The sensor head of a teaching robot turns on a 9 g servo, whose body moves with the head; this is the right half of the frame that clamps the servo and carries an ultrasonic ranger. Take the point on the pan axis 1.5 mm below the servo's ears as datum, x forward and y up. The servo's body runs from x = -5.9 to 16.3 and is 11.8 mm wide; its ears reach 5 mm beyond each end, from y = 1.5 to 4. Bodies up to 23 x 12.2 mm must fit too. The ranger's board, 45 x 20 mm and 8.5 g, stands upright with its back at x = 25.4 and its centre at y = 7.5; parts on its back stand out 1.8 mm, and its plug 2.8 mm from y = 15.8 up. A later tilt servo's horn, 4 mm wide, will sit outside this half at x = 28.3, y = 25. The left half meets it on the centre plane. Servo torque peaks at 0.18 N m. Yearly need: 3,000.

Servos of this class vary by nearly a millimetre, so a close pocket would fit some and reject others. I make it 23.2 mm long and 6.2 mm deep in this half, with a slot for the ears, and add thin ribs that crush on a larger body and still touch the smallest. That suits nylon, which is tough enough to take the 0.18 N m through the ribs on the servo's sides, 14 mm apart, about 13 N each.

The mould is two-plate with a stepped parting; faces that close on each other lean 3.5 degrees.

The ranger's lower edge stands on a 1.2 mm foot and its upper part leans on a pad at the arm's front. Both hold it 2 mm off the box, clear of its solder joints. A window in the 2 mm arm lets a tie wire pass round.

At the arm's end a 7.2 mm eye and a slot 4.4 mm wide take the later horn. Two blind 1.76 mm holes receive tapping screws from the left half.

The model, in FreeCAD:

```python
"""Right bracket."""

import math
import FreeCAD as App
import Part
from FreeCAD import Vector

DRAFT = 0.7
SLOPE = math.tan(math.radians(DRAFT))
SHUT_OFF = math.tan(math.radians(3.5))  # the lean of faces along which a mould's halves close on each other
SIDES = (-1, 1)
SERVO_REAR = -5.9
SERVO_FRONT = 16.3
SERVO_W = 11.8
EAR_Z = 1.5
POCKET_L, POCKET_W, EAR_SLOT_L, EAR_SLOT_T = 23.2, 12.4, 33, 2.9  # takes an SG90 up to 23 x 12.2
BRACKET_REAR, BRACKET_FRONT, BRACKET_H, BRACKET_HALF, ARM_IN, ARM_T = -12.8, 23.4, 11, 8, 11.5, 2
BRACKET_SCREWS = [(x, 7.7) for x in (-9.4, 20)]
EYE_X, EYE_Z, ARM_R, EYE_D = 28.3, 25, 4.8, 7.2  # the arms' ends would take a second servo, which this kit lacks
RANGER_H = 20
RANGER_X, RANGER_Z = BRACKET_FRONT + 2, 7.5  # three pads keep its chips and solder joints off the bracket
RANGER_LOW, RANGER_TOP = RANGER_Z - RANGER_H / 2, RANGER_Z + RANGER_H / 2
FOOT_HALF = 3
FOOT_T = 1.2
ARM_WINDOW_X, ARM_WINDOW_Z = 17.3, 12.3


def prism(points, along):
    points = [Vector(*p) for p in points]
    return Part.Face(Part.makePolygon(points + points[:1])).extrude(along)


def frustum(low, high):
    """The solid between two level rectangles, each given by its least and greatest corners"""
    (a, b), (c, d) = low, high
    wedge = Part.makeWedge(a.y, a.z, a.x, c.x, c.y, b.y, c.z, b.x, d.x, d.y)
    return wedge.rotated(Vector(0, 0, 0), Vector(1, 1, 1), 120)  # a wedge narrows along y: turn that to z


def bracket_rise(z):
    """The box's top and bottom lean as the mould's steps do, z out from the middle of the head"""
    return (z - BRACKET_HALF) * SHUT_OFF


def bracket_slice(z, bottom):
    lean = z * SLOPE
    rise = bracket_rise(z)
    return Vector(BRACKET_REAR + lean, bottom + rise, z), Vector(BRACKET_FRONT - lean, BRACKET_H + rise, z)


def servo_pocket():
    """What the servo and its ears take out of a bracket half. Crush ribs reach in to the smallest servo."""
    middle, deep = (SERVO_REAR + SERVO_FRONT) / 2, POCKET_W / 2
    slot_top = EAR_Z - deep * SLOPE + EAR_SLOT_T
    lean, up = Vector(deep * SLOPE, deep * SLOPE, 0), Vector(0, 0, deep)
    blocks = []
    for y, wide, high in ((BRACKET_H / 2, POCKET_L, BRACKET_H + 4), (slot_top - EAR_SLOT_T / 2, EAR_SLOT_L, EAR_SLOT_T)):
        low = Vector(middle - wide / 2, y - high / 2, 0)
        top = Vector(middle + wide / 2, y + high / 2, 0)
        blocks.append(frustum((low, top), (low + lean + up, top - lean + up)))
    pocket = blocks[0].fuse(blocks[1]).removeSplitter()
    ribs = []
    for end in SIDES:
        for y in (0.6, 9):  # on the servo's ends
            ribs.append(Part.makeCone(0.35, 0.55, deep, Vector(middle + end * POCKET_L / 2, y, 0)))
        # on its ears
        ribs.append(Part.makeCone(0.2, 0.35, deep, Vector(middle + end * 14, slot_top, 0)))
        # on its side
        x = middle + end * 7
        ribs.append(prism([(x - 0.4, 1, deep), (x - 0.1, 1, SERVO_W / 2), (x + 0.1, 1, SERVO_W / 2), (x + 0.4, 1, deep)],
                          Vector(0, BRACKET_H - 2, 0)))
    return pocket.cut(ribs)


def bracket_half():
    """x forward, y up, z outward."""
    outside, rear, front = ARM_IN + ARM_T, BRACKET_REAR + 0.25, BRACKET_FRONT - 0.25
    nose_low, nose_high = EYE_Z - ARM_R + 0.1, EYE_Z + ARM_R - 0.1
    box = frustum(bracket_slice(0, 0), bracket_slice(BRACKET_HALF, 0))
    shelf = frustum(bracket_slice(BRACKET_HALF, 7), bracket_slice(outside, 9.6))
    # the ranger's lower edge stands on this foot
    heel, toe, sole = BRACKET_FRONT - 0.4, RANGER_X + 1, RANGER_LOW - FOOT_T
    foot = prism([(heel, sole), (toe, sole), (toe, RANGER_LOW), (RANGER_X, RANGER_LOW), (RANGER_X, RANGER_LOW + 2),
                  (heel, 2), (heel - 1, 2), (heel - 1, 0.5), (heel, -1)], Vector(0, 0, FOOT_HALF))
    half = box.multiFuse([shelf, foot]).removeSplitter()
    half = half.cut(servo_pocket())
    # two ribs under the shelf
    ribs = [prism([(x - 0.6, 3.5, BRACKET_HALF), (x - 0.6, 8.6, BRACKET_HALF), (x - 0.6, 8.6, 11)], Vector(1.2, 0, 0))
            for x in (-2, 12.5)]

    pad = [(front, RANGER_TOP - 4), (RANGER_X, RANGER_TOP - 2), (RANGER_X, nose_low)]
    outline = [(rear, 10.5), (front, 10.5), *pad, (EYE_X, nose_low), (EYE_X, nose_high), (13, 28.6), (rear, 11.4)]
    arm = prism([(x, y, ARM_IN) for x, y in outline], Vector(0, 0, ARM_T))
    arm = arm.makeFillet(1.5, [e for e in arm.Edges if e.BoundBox.ZLength > ARM_T / 2
                               and e.CenterOfMass.y > RANGER_TOP and e.CenterOfMass.x < EYE_X - 1])
    arm = arm.fuse(Part.makeCylinder(ARM_R, ARM_T, Vector(EYE_X, EYE_Z, ARM_IN))).removeSplitter()
    outline = [(-1, ARM_WINDOW_Z), (ARM_WINDOW_X, ARM_WINDOW_Z), (ARM_WINDOW_X, 22), (13, 22)]
    window = prism([(x, y, ARM_IN) for x, y in outline], Vector(0, 0, ARM_T))
    window = window.makeFillet(1, [e for e in window.Edges if e.BoundBox.ZLength > ARM_T / 2])
    arm = arm.cut(window)
    return half.multiFuse(ribs + [arm]).removeSplitter()


def horn_arm(width):
    """One arm of the horn, from the eye's centre to its round end"""
    r, z, end = width / 2, ARM_IN + ARM_T, EYE_X - 12
    a, b = Vector(EYE_X, EYE_Z + r, z), Vector(end, EYE_Z + r, z)
    c, d = Vector(end, EYE_Z - r, z), Vector(EYE_X, EYE_Z - r, z)
    wire = Part.Wire([
        Part.LineSegment(a, b).toShape(),
        Part.Arc(b, Vector(end - r, EYE_Z, z), c).toShape(),
        Part.LineSegment(c, d).toShape(),
        Part.LineSegment(d, a).toShape(),
    ])
    return Part.Face(wire).extrude(Vector(0, 0, 1.2))


# pocket for a second servo's horn
inset = 0.15
rim = Part.makeCylinder(ARM_R - inset, 1.2, Vector(EYE_X, EYE_Z, ARM_IN + ARM_T))
rim = rim.fuse(horn_arm(6.8 - 2 * inset)).removeSplitter()
inset = ARM_R - EYE_D / 2
rim = rim.cut(horn_arm(6.8 - 2 * inset))

bracket = bracket_half().fuse(rim).removeSplitter()
holes = [Part.makeCylinder(EYE_D / 2, 20, Vector(EYE_X, EYE_Z, 0))]
holes += [Part.makeCylinder(1.05, 20, Vector(EYE_X - back, EYE_Z, 0)) for back in (7, 11)]
holes += [Part.makeCylinder(0.88, BRACKET_HALF - 1.5, Vector(x, y, 0)) for x, y in BRACKET_SCREWS]
bracket = bracket.cut(holes)

result = bracket.removeSplitter()
Part.show(result)
```
